The shaft of a 3,000 rpm servo motor, which carries magnet rotor, brake and encoder. Stations are in mm from the mounting face, positive towards the driven end.

- Driven end: plain 26 h6 to +62, M6 thread 20 deep.
- Seal lip for a 30 mm shaft, between +2.5 and −4.5.
- Front bearing, bore 30, −8 to −24, with a 1.5 mm circlip before it.
- Brake hub, bore 29.98, −24 to −44, on a 6 × 6 × 14 key.
- Rotor core, bore 36.02, −82.5 to −138.5, with an inward tab 5.8 wide and 2.5 high; a 4 mm ring, bore 36, at each end of it.
- Rear bearing, bore 20, −144.5 to −158.5, with a 1.2 mm circlip behind it.
- Encoder hub, bore 10, 14 deep, seated on the end at −179 by an M4 screw.
- Loads: 900 N radial at +31, 450 N inwards, 24.5 N m.
- 3,000 a year.

Everything is threaded on from one end or the other, so the diameters step down both ways from a 41 mm collar, which stops the front ring of the rotor. C45 is turned in two chuckings and milled for the keyways, and all seats are ground between centres so that they run true to each other.

The bending moment peaks in the front bearing: 900 × 47 mm = 42 N m, or 16 MPa at 30 mm. Strength is ample, and the mating bores set the sizes.

- The bearing seats are 30.01 and 20.01 mm, a light press. The rotor seat is 36.06 mm and grips the core by 0.04 mm.
- The seal's land is 29.95 mm, so hub and bearing slide over it. It needs hardening against the lip, and a ramp leads up to it from the 26 mm end.
- The shoulder at −44 backs up the brake hub.
- A slot 6 mm wide and 3 mm deep, open at the rear, takes the core's tabs.
- Run-outs 2 mm wide free the grinding wheel at the shoulders.

The part in build123d (millimetres):

```python
"""Shaft."""

import math
from collections import namedtuple
from functools import cache
from build123d import *

FRONT_L = 54
CARRIER_L = 25
HOUSING_L = 72
SHIELD_L = 13.5
CARRIER_Z = -FRONT_L
HOUSING_Z = CARRIER_Z - CARRIER_L
SHIELD_Z = HOUSING_Z - HOUSING_L
COVER_Z = SHIELD_Z - SHIELD_L
NOSE = 0.4  # radius in turned corners
LEAD = 0.6  # lead-in chamfer
SEAM = 0.3  # chamfer at the seams
SEAT = 0.01  # grip of a bearing ring, on the diameter
GROOVED_SPIGOT_H = 4.5
Thread = namedtuple("Thread", "pitch drill clear")
THREADS = {2: Thread(0.4, 1.6, 2.4), 2.5: Thread(0.45, 2.05, 2.9), 3: Thread(0.5, 2.5, 3.4), 4: Thread(0.7, 3.3, 4.5), 5: Thread(0.8, 4.2, 5.5), 6: Thread(1, 5, 6.6)}
DRILL_POINT = 140
Bearing = namedtuple("Bearing", "bore od width inner outer edge")
FRONT_BEARING = Bearing(30, 62, 16, 40, 52, 1)  # 6206
REAR_BEARING = Bearing(20, 47, 14, 28.6, 38.6, 1)  # 6204
ENCODER_BEARING = Bearing(15, 24, 5, 17.9, 21, 0.3)  # 6802
Circlip = namedtuple("Circlip", "groove slot t lug back hole wide gap")
FRONT_CLIP = Circlip(28.6, 1.6, 1.5, 5, 3.5, 2, 4, 4.2)
REAR_CLIP = Circlip(19, 1.3, 1.2, 4, 2.6, 2, 4, 3.6)
FRONT_BEARING_Z = -8  # front face
FRONT_BEARING_END_Z = FRONT_BEARING_Z - FRONT_BEARING.width
REAR_BEARING_Z = -144.5
REAR_BEARING_END_Z = REAR_BEARING_Z - REAR_BEARING.width
Wave = namedtuple("Wave", "od bore t fitted")
ENCODER_WAVE = Wave(23.6, 21, 0.3, 1)
STACK = 56
CORE_Z = -82.5
CORE_END_Z = CORE_Z - STACK
BALANCE_T = 4
SHAFT_D = 26
SHAFT_TIP_Z = 62
SHAFT_CHAMFER = 1.5
MARK_FROM_TIP = 11.5
MARK = (0.5, 0.15)  # the faint ring: width, depth
END_THREAD = 20  # M6
SEAL_LAND_Z = 3.2
SEAL_RAMP = 4
ROTOR_BORE = 36
ROTOR_PRESS = 0.06  # in the balance rings
SEAL_LAND_D = 29.95  # the bearing and the brake hub pass over it
COLLAR_D = 41
COLLAR_T = 4
REAR_SHOULDER_D = 26
STUB_D = 10
RELIEF = (2, 0.3)  # run-out for the grinding wheel: width, depth
KEY_W = 6
KEY_H = 6
KEY_L = 14
KEY_SHAFT_DEPTH = 3.5
KEY_Z = -33.5
TAB_SLOT_DEPTH = 3
BRAKE_HUB_L = 20
BRAKE_HUB_Z = FRONT_BEARING_END_Z - BRAKE_HUB_L
MOUNT_T = 0.3
ENCODER_Z = COVER_Z - GROOVED_SPIGOT_H - MOUNT_T
ENCODER_NOSE = (30, 2)
ENCODER_SHOULDER = 1
ENCODER_FLOOR = ENCODER_NOSE[1] - 2 * ENCODER_BEARING.width - ENCODER_SHOULDER - ENCODER_WAVE.fitted
ENCODER_HUB_FRONT = 4.3
ENCODER_HUB_FLANGE = (24, 2)
ENCODER_HUB_DEPTH = 14
CODE_DISC_T = 1
CODE_DISC_AT = ENCODER_FLOOR - 1 - ENCODER_HUB_FLANGE[1]
ENCODER_WEB = CODE_DISC_AT - CODE_DISC_T
ENCODER_SCREW_L = 12
SHAFT_END_Z = ENCODER_Z + ENCODER_HUB_FRONT - ENCODER_HUB_DEPTH
CENTRED_DOWN = (Align.CENTER, Align.CENTER, Align.MAX)


def tan(degrees):
    return math.tan(math.radians(degrees))


Tap = namedtuple("Tap", "d reach")
SHAFT_END_TAP = Tap(6, END_THREAD - 2)
STUB_TAP = Tap(4, ENCODER_SCREW_L - (ENCODER_HUB_FRONT - ENCODER_HUB_DEPTH - ENCODER_WEB))


def tap_depths(tap):
    """How deep a blind hole is threaded, and drilled at full diameter."""
    pitch = THREADS[tap.d].pitch
    return tap.reach + 2 * pitch, tap.reach + 4 * pitch


def outline(points, plane=Plane.XY):
    """A sketch through points; a third number rounds that corner."""
    with BuildSketch(plane) as sketch:
        Polygon(*[p[:2] for p in points], align=None)
        for radius in sorted({p[2] for p in points if len(p) > 2 and p[2]}):
            spots = [Vector(p[:2]) for p in points if p[2:] == (radius,)]
            fillet([v for v in sketch.vertices() if any((Vector(v) - s).length < 1e-6 for s in spots)], radius)
    return sketch.sketch


def half_section(points):
    return outline(points, Plane.XZ)


def inside_of(contour):
    """The half section between a contour and the axis."""
    return half_section([(0, contour[0][1]), *contour, (0, contour[-1][1])])


@cache
def spun(*points):
    with BuildPart() as solid:
        revolve(inside_of(points), Axis.Z)
    return solid.part


def blind_thread(tap):
    """A tapped hole that goes down from z = 0."""
    (threaded, drilled), core = tap_depths(tap), THREADS[tap.d].drill / 2
    return spun((tap.d / 2, 1), (tap.d / 2, -threaded), (core, -threaded), (core, -drilled), (0.01, -drilled - core / tan(DRILL_POINT / 2)))


def on_face(z, points, up=1):
    """Places on a face at z that looks along +Z or -Z."""
    return [Location((*p, z), (0, 0 if up > 0 else 180, 0)) for p in points]


def on_top(height, points):
    """Places (x, z) on a face that looks up."""
    return [Location((x, height, z), (-90, 0, 0)) for x, z in points]


def grooves(rows):
    """Half sections of grooves: floor radius, the flank toward -Z, width."""
    with BuildSketch(Plane.XZ) as sketch:
        for floor, z, width in rows:
            with Locations((floor, z)):
                Rectangle(2, width, align=(Align.MIN, Align.MIN))
    return sketch.sketch


COLLAR_END_Z = CORE_Z + BALANCE_T
SEAT_END_Z = CORE_END_Z - BALANCE_T - 1.2
REAR_JOURNAL_END_Z = REAR_BEARING_END_Z - 3.5
TAB_SLOT = (CORE_Z + 1, SEAT_END_Z - 1)  # centres of its end rounds, 3 mm short of the ends: the closed one, then the open one
JOURNAL_R = (FRONT_BEARING.bore + SEAT) / 2
ROTOR_SEAT_R = (ROTOR_BORE + ROTOR_PRESS) / 2
REAR_JOURNAL_R = (REAR_BEARING.bore + SEAT) / 2
STUB_R = (STUB_D - SEAT) / 2


def shaft_front(stock=0):
    """From the tip to the collar; stock is left on the ground diameters."""
    r, neck = SHAFT_D / 2 + stock, ROTOR_BORE / 2
    return [(r - SHAFT_CHAMFER - stock, SHAFT_TIP_Z), (r, SHAFT_TIP_Z - SHAFT_CHAMFER - stock), (r, SEAL_LAND_Z + SEAL_RAMP), (SEAL_LAND_D / 2 + stock, SEAL_LAND_Z),
            (SEAL_LAND_D / 2 + stock, FRONT_BEARING_Z + FRONT_CLIP.slot), (JOURNAL_R + stock, FRONT_BEARING_Z), (JOURNAL_R + stock, BRAKE_HUB_Z),
            (neck - SEAM, BRAKE_HUB_Z), (neck, BRAKE_HUB_Z - SEAM), (neck, COLLAR_END_Z + COLLAR_T, NOSE), (COLLAR_D / 2 - SEAM, COLLAR_END_Z + COLLAR_T), (COLLAR_D / 2, COLLAR_END_Z + COLLAR_T - SEAM)]


def shaft_rear(stock=0):
    """From the encoder stub to the collar."""
    step = lambda r, z: [(r - LEAD, z), (r + stock, z + LEAD + stock)]
    return [*step(STUB_R, SHAFT_END_Z), (STUB_R + stock, REAR_JOURNAL_END_Z), *step(REAR_JOURNAL_R, REAR_JOURNAL_END_Z), (REAR_JOURNAL_R + stock, REAR_BEARING_Z),
            (REAR_SHOULDER_D / 2, REAR_BEARING_Z), (REAR_SHOULDER_D / 2, SEAT_END_Z, NOSE), *step(ROTOR_SEAT_R, SEAT_END_Z), (ROTOR_SEAT_R + stock, COLLAR_END_Z), (COLLAR_D / 2, COLLAR_END_Z)]


SHAFT_FRONT_GROOVES = [(SHAFT_D / 2 - MARK[1], SHAFT_TIP_Z - MARK_FROM_TIP, MARK[0]), (FRONT_CLIP.groove / 2, FRONT_BEARING_Z, FRONT_CLIP.slot), (FRONT_BEARING.bore / 2 - RELIEF[1], BRAKE_HUB_Z, RELIEF[0])]
SHAFT_REAR_GROOVES = [(STUB_D / 2 - RELIEF[1], REAR_JOURNAL_END_Z - RELIEF[0], RELIEF[0]), (REAR_CLIP.groove / 2, REAR_BEARING_END_Z - REAR_CLIP.slot, REAR_CLIP.slot),
                      (REAR_BEARING.bore / 2 - RELIEF[1], REAR_BEARING_Z - RELIEF[0], RELIEF[0]), (ROTOR_BORE / 2 - RELIEF[1], COLLAR_END_Z - RELIEF[0], RELIEF[0])]
CENTRE_D, STUB_CENTRE_D = 8, 5.5  # 60 degree centres round the end holes

with BuildPart() as shaft:
    revolve(inside_of(shaft_front() + shaft_rear()[::-1]), Axis.Z)
    revolve(grooves(SHAFT_FRONT_GROOVES + SHAFT_REAR_GROOVES), Axis.Z, mode=Mode.SUBTRACT)
    for z, way, tap, centre in ((SHAFT_TIP_Z, 1, SHAFT_END_TAP, CENTRE_D), (SHAFT_END_Z, -1, STUB_TAP, STUB_CENTRE_D)):
        with Locations(*on_face(z, [(0, 0)], way)):
            add(blind_thread(tap), mode=Mode.SUBTRACT)
            Cone(1, centre / 2, (centre / 2 - 1) / tan(30), align=CENTRED_DOWN, mode=Mode.SUBTRACT)
    with BuildSketch(*on_top(FRONT_BEARING.bore / 2 - KEY_SHAFT_DEPTH, [(0, KEY_Z)])):
        SlotOverall(KEY_L, KEY_W, rotation=90)
    with BuildSketch(*on_top(ROTOR_BORE / 2 - TAB_SLOT_DEPTH, [(0, sum(TAB_SLOT) / 2)])):  # for the tabs of the laminations
        SlotCenterToCenter(TAB_SLOT[0] - TAB_SLOT[1], KEY_W, rotation=90)
    extrude(amount=KEY_H, mode=Mode.SUBTRACT)

result = shaft.part
```
